A floor-cleaning robot has a flat steel deck. Along each side edge something must carry the lower side covers. Heights are from the deck's top, distances are ahead of the drive axle.

- Stands on the deck's straight edge, which runs from 20 mm behind the axle to 708 mm ahead. Its outer face is flush with that edge.
- A side panel is held by M5 screws at 50 mm (31 high) and 596 mm (27 high).
- A hinged skirt hangs on two friction hinges of 2 N m. Each leaf is 60 mm wide, lies 3 to 30 mm high, and has M4 screws 22 mm high, at 96 and 132 mm, and at 518 and 554 mm.
- On one side a 10 mm magnet in a flap must hold on it, at 698 mm, 34 high.
- Splashes of water and detergent.
- 3,000 a year.

Everything it carries lies on one flat face, so a plain strip will do. It is laser-cut from 5 mm S235, which a magnet holds on and which can be welded to the deck. The shop taps the holes in a jig, and the strip is powder-coated with the frame.

The magnet's edge is 39 mm up and the hinge leaf ends at 30 mm, so the strip is 46 mm high. It runs from the axle to 706 mm ahead, 3 mm past the magnet.

A hinge of 2 N m prises its leaf over an edge 8 mm from the screws. That is 250 N, or 125 N for each M4 screw, which is little for 5 mm of steel thread. The M5 threads are one diameter deep. The two upper corners are rounded, 8 and 6 mm.

CAD program (CadQuery, mm):

```python
"""Sill. y = 0 lies at the drive axle, and ahead is -y. z = 0 lies on the floor, 352 mm under the deck's top."""

import cadquery as cq

PANEL_SCREWS = [(-596, 379), (-50, 383)]
DECK_Z = 352
SKIRT_HINGE_Y = (-536, -114)
HINGE_HOLES = [(-18, 22), (18, 22)]
FRAME_T = 5

sill = (
    cq.Workplane("XY", origin=(0, -706, DECK_Z))
    .box(FRAME_T, 706, 398 - DECK_Z, centered=False)
    .edges("|X and >Z and >Y")
    .fillet(8)
    .edges("|X and >Z and <Y")
    .fillet(6)
    .copyWorkplane(cq.Workplane("YZ"))
    .pushPoints(PANEL_SCREWS)
    .circle(5 / 2)
    .cutBlind(FRAME_T)
    .copyWorkplane(cq.Workplane("YZ"))
    .pushPoints([(y + u, DECK_Z + v) for y in SKIRT_HINGE_Y for u, v in HINGE_HOLES])
    .circle(4 / 2)
    .cutBlind(FRAME_T)
)

result = sill
```
